Body of an air-closed sprue gripper with two swinging jaws. Datum: the rear face is z = 0, and the jaws swing in x.

- Held behind the rear face by a round shank, 10 mm in diameter and 15 mm long, in a split clamp. Air enters at the shank's end by an M5 fitting.
- Jaws 8 mm wide turn on 3 mm hardened pins, 14 mm long, at x = ±10, z = 31.5. They swing 15° and must land at z = 27.9 when shut. Their tails reach down to the pistons.
- Two opposed pistons, 10.85 mm in diameter with 8 × 1.5 O-rings, lie on z = 14. Each rests 0.75 mm from the centre and moves 4.8 mm outward.
- Air at 6 bar, peaks of 8. Each pin then takes up to about 250 N, when the jaws shut on nothing.
- 800 a year.

One air line has to drive both pistons, so two 11 mm bores face outward from a shared 1.5 mm web. Each piston comes home on the web, which centres the open jaws. A 7 mm hole through it and a 2.5 mm airway up the shank feed both sides.

The body is turned from 6061-T6 in one piece with its shank, 29.5 mm in diameter, then milled to 15 mm thick. That leaves 2 mm beside each bore, where 8 bar makes 0.8 × 5.5 / 2 = 2.2 MPa.

An 8.2 mm slot takes the jaws, and its floor at 27.9 mm is their stop. The 3.4 mm cheeks hold the pins in 2.97 mm press-fit holes. A 14 mm pin fills 2.9 mm of each cheek, at 250 / (2 × 2.9 × 3) = 14 MPa. Channels down each side clear the tails. Each bore begins with a 30° lead-in so the O-ring enters uncut. Two 4.3 mm cross holes lie near the rear face.

The part in FreeCAD (millimetres):

```python
"""Gripper body."""

import math
import FreeCAD as App
import Part
from FreeCAD import Vector

PITCH = {3: 0.5, 4: 0.7, 5: 0.8, 6: 1, 12: 1}
DRILL_POINT = 140
CLAMP_PLAY = 0.04  # off every shank that a split clamp holds
EDGE, FINE_EDGE = 0.5, 0.3  # chamfers of outlines, slots and bores, and of small pieces and holes
PORT = 5  # every air port is M5
GRIP_D, GRIP_T, GRIP_L, GRIP_DOME_R, GRIP_BLEND_R, GRIP_CHAMFER = 29.5, 15, 45.5, 22, 2, 1
SHANK_D, SHANK_L = 10, 15
MOUNT_D, MOUNT_PITCH, MOUNT_Z = 4.3, 16, 4.5
PIN_D = 3
PIN_X = 10
PIN_Z = 31.5
PIN_SEAT, PIN_LEAD = PIN_D - 0.03, 0.3  # reamed for a press fit in aluminium
GRIP_MOUTH_D, GRIP_BORE_Z = 12, 14
GRIP_BORE, GRIP_WEB, GRIP_WEB_HOLE = 11, 1.5, 7  # each piston comes home on the web between the two bores, which centres the open jaws
GRIP_MOUTH_X, GRIP_LEAD, GRIP_LEAD_ANGLE = 10.1, 0.4, 30  # mouth and tail channel share one floor, so the O-ring has its lead-in all round
WAIST_X, WAIST_Z, WAIST_R = 9, 22, 3  # ahead of the bore the channel is deeper, for the jaw's waist
GRIP_TAP, GRIP_DRILL, GRIP_AIRWAY = 5.5, 8, 2.5
JAW_W = 8
JAW_PLAY = 0.2
JAW_HEEL = 3.6


def section(points):
    """The half section (radius, z) of a round piece."""
    corners = [Vector(r, 0, z) for r, z in points]
    return Part.Face(Part.makePolygon(corners + corners[:1]))


def drill(piece, at, along, d, depth, point=False, lead=0, lead_angle=45):
    """Cuts a hole into the piece, with the drill's point and a lead-in if asked."""
    tip = d / 2 / math.tan(math.radians(DRILL_POINT / 2)) if point else 0
    mouth = [(d / 2 + lead, 0), (d / 2, lead / math.tan(math.radians(lead_angle)))] if lead else [(d / 2, 0)]
    hole = section([(0, 0), *mouth, (d / 2, depth), (0, depth + tip)]).revolve(Vector(0, 0, 0), Vector(0, 0, 1), 360)
    hole.Placement = App.Placement(Vector(*at), App.Rotation(Vector(0, 0, 1), Vector(*along)))
    return piece.cut(hole)


def tap_blind(piece, at, along, d, thread, depth):
    piece = drill(piece, at, along, d, thread)
    return drill(piece, at, along, d - PITCH[d], depth, point=True)


DOME_ANGLE = math.asin((GRIP_D / 2 - GRIP_BLEND_R) / (GRIP_DOME_R - GRIP_BLEND_R))
DOME_END = (GRIP_DOME_R * math.sin(DOME_ANGLE), GRIP_L - GRIP_DOME_R * (1 - math.cos(DOME_ANGLE)))
SIDE_END = (GRIP_D / 2, DOME_END[1] - GRIP_BLEND_R * math.cos(DOME_ANGLE))
SLOT_FLOOR = PIN_Z - JAW_HEEL


def shank_section():
    r = (SHANK_D - CLAMP_PLAY) / 2
    return [(r - EDGE, -SHANK_L), (r, EDGE - SHANK_L), (r, 0), (GRIP_D / 2 - GRIP_CHAMFER, 0), (GRIP_D / 2, GRIP_CHAMFER)]


def arc(start, centre, radius, angle, end):
    """An arc in the half section, its middle at the angle from the z axis."""
    middle = (centre[0] + radius * math.sin(angle), centre[1] + radius * math.cos(angle))
    return Part.Arc(*[Vector(r, 0, z) for r, z in (start, middle, end)]).toShape()


slot = JAW_W + JAW_PLAY
outline = [(0, GRIP_L), (0, -SHANK_L), *shank_section(), SIDE_END]
edges = Part.makePolygon([Vector(r, 0, z) for r, z in outline]).Edges
edges.append(arc(SIDE_END, (GRIP_D / 2 - GRIP_BLEND_R, SIDE_END[1]), GRIP_BLEND_R, (math.pi / 2 + DOME_ANGLE) / 2, DOME_END))
edges.append(arc(DOME_END, (0, GRIP_L - GRIP_DOME_R), GRIP_DOME_R, DOME_ANGLE / 2, (0, GRIP_L)))
body = Part.Face(Part.Wire(edges)).revolve(Vector(0, 0, 0), Vector(0, 0, 1), 360)
body = body.common(Part.makeBox(2 * GRIP_D, GRIP_T, 4 * GRIP_L, Vector(-GRIP_D, -GRIP_T / 2, -2 * GRIP_L)))
body = body.cut(Part.makeBox(2 * GRIP_D, slot, GRIP_L, Vector(-GRIP_D, -slot / 2, SLOT_FLOOR)))
for side in (-1, 1):
    # the channel for the jaw's tail
    x = side * (GRIP_MOUTH_X + GRIP_D / 2) - GRIP_D / 2
    body = body.cut(Part.makeBox(GRIP_D, slot, GRIP_L, Vector(x, -slot / 2, GRIP_BORE_Z)))
    x = side * (WAIST_X + GRIP_D / 2) - GRIP_D / 2
    waist = Part.makeBox(GRIP_D, slot, GRIP_L, Vector(x, -slot / 2, WAIST_Z))
    waist = waist.makeFillet(WAIST_R, [e for e in waist.Edges if e.BoundBox.XLength > GRIP_D / 2])
    body = body.cut(waist)
    body = drill(body, (side * GRIP_MOUTH_X, 0, GRIP_BORE_Z), (side, 0, 0), GRIP_MOUTH_D, GRIP_D)
    body = drill(body, (side * GRIP_MOUTH_X, 0, GRIP_BORE_Z), (-side, 0, 0), GRIP_BORE, GRIP_MOUTH_X - GRIP_WEB / 2, lead=GRIP_LEAD, lead_angle=GRIP_LEAD_ANGLE)
    body = drill(body, (side * PIN_X, -GRIP_T / 2, PIN_Z), (0, 1, 0), PIN_SEAT, GRIP_T, lead=PIN_LEAD)
    body = drill(body, (side * MOUNT_PITCH / 2, -GRIP_T / 2, MOUNT_Z), (0, 1, 0), MOUNT_D, GRIP_T, lead=FINE_EDGE)
body = drill(body, (-GRIP_WEB / 2, 0, GRIP_BORE_Z), (1, 0, 0), GRIP_WEB_HOLE, GRIP_WEB)
body = tap_blind(body, (0, 0, -SHANK_L), (0, 0, 1), PORT, GRIP_TAP, GRIP_DRILL)
body = drill(body, (0, 0, -SHANK_L), (0, 0, 1), GRIP_AIRWAY, SHANK_L + GRIP_BORE_Z)

result = body.removeSplitter()
Part.show(result)
```
